- Carries the ring magnet that trips position switches, and joins a piston to its rod.
- Datum: the front face, which strikes a bumper ring 18 outside and 11.5 inside with up to 2 kN.
- Rod: 10 mm f8, its end at 1.5 behind the datum.
- Magnet: brittle bonded ferrite, 19 x 13 x 4.
- Piston: front face no further back than 6.2, or the 50 mm stroke comes up short, with a centring recess 9 across and 1.1 deep.
- An M5 bolt runs through everything and clamps with 2 to 3 kN. None of that may pass through the magnet.
- Moves in a 20 mm bore that it must not touch.
- Must not be magnetic. 3,000 a year.

Aluminium doesn't shunt the magnet's field, and 6061-T6 turns well from bar. The shape is a flange, a hub and a spigot.

The hub is 12.8 across and 4.2 long, 0.2 longer than the magnet. The piston therefore clamps on the hub and the ferrite only sits trapped. The flange is 2 thick and 19.6 across, which keeps it 0.2 off the bore wall. Together they put the piston at 6.2.

The bumper pushes on the flange about 1.1 mm outside the hub's edge. With 2 kN that bends it to roughly 82 MPa, well below yield. A 10.02 seat, 1.5 deep, centres the rod, and an 8.92 spigot, 1 long, centres the piston without reaching the bottom of its recess.

CAD program (FreeCAD, mm):

```python
"""Magnet holder. Seats on the rod's end, carries the magnet and centres the piston"""

import FreeCAD as App
import Part
from FreeCAD import Vector

BORE = 20
ROD_D = 10  # chromed and polished f8 bar as sold
SMALL_CHAMFER = 0.3
HOLDER_D, HOLDER_FLANGE_L, HOLDER_SEAT_DEPTH = BORE - 0.4, 2, 1.5
HOLDER_SEAT_D = ROD_D + 0.02  # a slip fit on the f8 rod
MAGNET_ID = 13
MAGNET_L = 4
MAGNET_PLAY = 0.2  # the bolt clamps through the hub, never through the magnet
HUB_D, HUB_L = MAGNET_ID - MAGNET_PLAY, MAGNET_L + MAGNET_PLAY
SPIGOT_D = 9
SPIGOT_L = 1
SLIP = 0.08
BOLT_HOLE = 5.3
HOLDER_L = HOLDER_FLANGE_L + HUB_L


def half_section(points):
    """A closed outline of (diameter, z) beside the Z axis, to be revolved."""
    outline = [Vector(d / 2, 0, z) for d, z in points]
    return Part.Face(Part.makePolygon(outline + outline[:1]))


c, hub, spigot, end = SMALL_CHAMFER, HUB_D, SPIGOT_D - SLIP, HOLDER_L + SPIGOT_L
holder = half_section([
    (HOLDER_SEAT_D + 2 * c, 0), (HOLDER_D - 2 * c, 0), (HOLDER_D, c), (HOLDER_D, HOLDER_FLANGE_L), (hub, HOLDER_FLANGE_L),
    (hub, HOLDER_L - c), (hub - 2 * c, HOLDER_L), (spigot, HOLDER_L), (spigot, end - c), (spigot - 2 * c, end),
    (BOLT_HOLE, end), (BOLT_HOLE, HOLDER_SEAT_DEPTH), (HOLDER_SEAT_D, HOLDER_SEAT_DEPTH), (HOLDER_SEAT_D, c),
]).revolve(Vector(0, 0, 0), Vector(0, 0, 1), 360)

result = holder
Part.show(result)
```
